A waiter robot's touchscreen is wiped with wet cloths every night. This part seals the glass against the frame in front of it, so that no water creeps round the edge.

All sizes are centred on the screen.
- Glass: 245 x 165 mm with 4 mm corners.
- Frame: a window of 221 x 138 mm, with a recess of 246 x 166 mm behind it that takes the glass.
- Once the screen is clamped, 2 mm remain between the glass and the frame's lip.
- It must not show in the window or press on the part of the glass that guests touch.
- It is fixed in the frame before the screen goes in.
- Number needed: 100 a year.

Glass and frame are both stiff and never quite parallel, so the seal has to be soft. I use soft closed-cell EPDM foam sheet, 3 mm thick, which the clamped screen squeezes to 2 mm. A third of its height is enough to follow small errors without pressing hard on the glass. Open-cell foam won't do: squeezed this little, it soaks up water and lets it through.

It is one closed ring with no joints for water to find. The outside is 244 x 164 mm, a millimetre under the glass each way, so it drops into the recess without buckling. The strip is 9 mm wide. That puts its inner edge 2.5 mm outside the window at the sides and 4 mm above and below, so it can spread a little under pressure and still not show.

A laser cuts it from flat sheet. The middle falls out as waste, which at this number costs less than making a cutting die.

The model, in FreeCAD:

```python
"""Screen gasket."""

import FreeCAD as App
import Part
from FreeCAD import Vector

DISPLAY = (245, 165)
DISPLAY_R = 4
GASKET_T = 3
GASKET_W = 9


def rounded_plate(length, width, radius, thickness):
    """A flat plate on z = 0, centred on the origin, with rounded corners."""
    box = Part.makeBox(length, width, thickness, Vector(-length / 2, -width / 2, 0))
    corners = [e for e in box.Edges if abs(e.Vertexes[0].Z - e.Vertexes[-1].Z) > thickness / 2]
    return box.makeFillet(radius, corners)


outline = rounded_plate(DISPLAY[0] - 1, DISPLAY[1] - 1, DISPLAY_R, GASKET_T)
opening = rounded_plate(DISPLAY[0] - 1 - 2 * GASKET_W, DISPLAY[1] - 1 - 2 * GASKET_W, 1, GASKET_T)

result = outline.cut(opening)
Part.show(result)
```
